Small job: a loop that keeps the free end of a waist belt from flapping, on a prosthetic leg. It sits on a leather tab behind the buckle and is sewn to it.

At that place the tab is 25 mm wide and folded double, 2 × 2.5 mm thick. The belt's end, 21 mm wide and 2.5 mm thick, slides in on top of it and should stay put by light friction. From the loop's middle, the doubled tab lies flat for about 12 mm toward the buckle and about 10 mm toward the stud. There is no load to speak of beyond a tug when dressing. It is worn against clothing and damp with sweat. 300 a year.

A strip of the workshop's own leather, 2 mm thick and 20 mm wide, is enough; it is cut flat and needs no tool but a knife and a needle.

It folds at four corners, each with a 2 mm inside radius, into a flat loop with a room of 29 × 8 mm. The height is set by three layers of 2.5 mm, which make 7.5 mm, so the belt's end has 0.5 mm to spare and leather still rubs on leather. The width leaves 2 mm on each side of the tab for the corners.

The strip is about 76 mm long. Its two ends meet in the middle of one long side with a 0.4 mm gap instead of overlapping, so that side stays one layer thick and can lie under the tab, where the stitches hold both ends.

CAD program (CadQuery, mm):

```python
"""Keeper."""

import cadquery as cq

KEEPER_W = 20
KEEPER_T = 2
KEEPER_ROOM = (29, 8)
KEEPER_GAP = 0.4

span, side = KEEPER_ROOM
centre = (-KEEPER_GAP / 2, 0, KEEPER_T + side / 2)

room = (
    cq.Workplane("XY", origin=centre)
    .box(span, 2 * KEEPER_W, side)
    .edges("|Y")
    .fillet(KEEPER_T)
)

# The strap's two ends leave a gap in the middle of the bottom run
gap = cq.Workplane("XY", origin=(-KEEPER_GAP / 2, 0, KEEPER_T / 2)).box(
    KEEPER_GAP, 2 * KEEPER_W, 2 * KEEPER_T
)

result = (
    cq.Workplane("XY", origin=centre)
    .box(span + 2 * KEEPER_T, KEEPER_W, side + 2 * KEEPER_T)
    .edges("|Y")
    .fillet(2 * KEEPER_T)
    .cut(room)
    .cut(gap)
)
```
